- Shaft of a sealed pump motor with a propeller at each end, turning both ways at 2,800 rpm.
- Datum: shaft middle; both ends are alike.
- Rotor: a sleeve with a 10.03 bore that reaches to ±69.95. Retaining compound bonds it to the shaft and carries its torque; it must also be held endways.
- Ball bearings 10 x 22 x 6, inner faces at ±71.
- Rubber shaft seals for 8 mm, from ±81.7 to ±88.7. They are already in their caps when these slide over the shaft.
- Plastic propellers, 15.8 long, from ±105 to ±120.8, hubs 13 across. Each needs a positive drive, and an M5 lock nut with a 1 mm washer.
- Torque 0.35 N·m, peak 0.9. Propeller thrust about 10 N.
- Outer ends stand in chlorinated water.
- 20,000 a year.

Each part must slide on without harming the next one's seat, so the shaft steps down outward: 10 mm at the bearings, 8 at the seals, 6.5 at the propellers and M5 at the ends. The 6.5 mm seat passes clear through the seal, whose lips then ride up a 2.5 mm cone.

The water decides the material, 316. It is turned to 262 mm from sawn bar; then bearing seats and seal tracks are ground between centres. Plain ends would give the centres no seat, so each has a hole of 60°, 1.25 mm drilled and 2.65 mm at the mouth, which fits the 3.8 mm end face.

Bare 316 would be too soft for the seal tracks. The bar has about 200 HB, where a seal's lip wants about 45 HRC, or 450 HV; grit would wear a groove under the lip and let water into the motor. The ground shaft is therefore carburised at low temperature, at least 0.02 mm deep, which gives 316 a skin of about 1,000 HV and keeps it stainless. This comes last, since a later cut would go through the skin.

A milled flat drives each propeller and leaves 5.75 mm of section. At 0.9 N·m that gives 16T/πd³ = 24 MPa. The flat ends at the shoulder at ±121, where the washer seats. The nut therefore tightens against steel, 0.2 mm clear of the plastic hub. A 3.8 mm relief lets the thread run out before that shoulder.

Grooves of 9.6 x 1.1 mm take circlips between the rotor's sleeve and the bearings.

The model, in build123d:

```python
"""Motor shaft. Steps down from the bearings to the seals to the propellers, so that nothing is pressed over a seal's track."""

import math
from build123d import *

SIGNS = (1, -1)
CLIP_SLOT = 1.1
CAN_X = 72
BEARING = (10, 22, 6)
BEARING_Z = -1
SEAL = (8, 19, 7)  # for its lips the finished shaft is carburised at low temperature, at least 0.02 deep
SHAFT_D = BEARING[0]
SHAFT_END = 131
SHAFT_THREAD = 5
SHAFT_TIP = 0.6
CENTRE = (1.25, 2.65, 2.7)  # a 60 degree centre hole in each end, for grinding: drill, mouth, depth
RELIEF = (3.8, 1.6)
SHAFT_EDGE = 0.3
SEAT_D, SEAT_X, SHAFT_FLAT, SEAL_LEAD = 6.5, (105, 121), 2.5, 2.5  # the propeller's seat passes clear through the seal, which then rides up a cone
BEARING_X = CAN_X + BEARING_Z
ROTOR_GROOVE = 9.6
TRACK_X = BEARING_X + BEARING[2] + 1  # where the shaft steps down to the seal's track


def sin(angle):
    return math.sin(math.radians(angle))


def cos(angle):
    return math.cos(math.radians(angle))


def tan(angle):
    return math.tan(math.radians(angle))


def outline(points, plane=Plane.XZ):
    """A closed outline; a third number rounds that corner."""
    area = sum(a[0] * b[1] - b[0] * a[1] for a, b in zip(points, [*points[1:], points[0]]))
    with BuildSketch(plane) as sketch:
        Polygon(*[p[:2] for p in (points if area > 0 else points[::-1])], align=None)
        for u, v, radius in [p for p in points if len(p) > 2]:
            fillet(sketch.vertices().sort_by_distance((u, v, 0))[0], radius)
    return sketch.sketch


def oblong(length, width, plane, radius=0):
    with BuildSketch(plane) as sketch:
        RectangleRounded(length, width, radius) if radius else Rectangle(length, width)
    return sketch.sketch


def aimed(point, heading, climb):
    """A plane at the point, whose z runs along the heading and climb."""
    return Plane(point, (-sin(heading), cos(heading), 0), (cos(heading) * cos(climb), sin(heading) * cos(climb), sin(climb)))


r, track, hub, thread, groove, (seat, shoulder) = SHAFT_D / 2, SEAL[0] / 2, SEAT_D / 2, SHAFT_THREAD / 2, ROTOR_GROOVE / 2, SEAT_X
drill, mouth, depth = CENTRE
hole = [(mouth / 2, 0), (drill / 2, (mouth - drill) / 2 / tan(30)), (drill / 2, depth - drill / 2 / tan(59)), (0, depth)]
half = [(r, BEARING_X - CLIP_SLOT), (groove, BEARING_X - CLIP_SLOT), (groove, BEARING_X), (r, BEARING_X), (r, TRACK_X - SHAFT_EDGE), (r - SHAFT_EDGE, TRACK_X), (track, TRACK_X),
        (track, seat - SEAL_LEAD), (hub, seat), (hub, shoulder), (RELIEF[0] / 2, shoulder), (RELIEF[0] / 2, shoulder + RELIEF[1]), (thread, shoulder + RELIEF[1]),
        (thread, SHAFT_END - SHAFT_TIP), (thread - SHAFT_TIP, SHAFT_END), *[(u, SHAFT_END - v) for u, v in hole]]
with BuildPart() as shaft:
    revolve(outline([*half, *[(u, -v) for u, v in half[::-1]]]))
    for s in SIGNS:  # flats that drive the propellers
        extrude(oblong(10, shoulder - seat, aimed((0, SHAFT_FLAT, s * (seat + shoulder) / 2), 90, 0)), amount=2, mode=Mode.SUBTRACT)

result = shaft.part
```
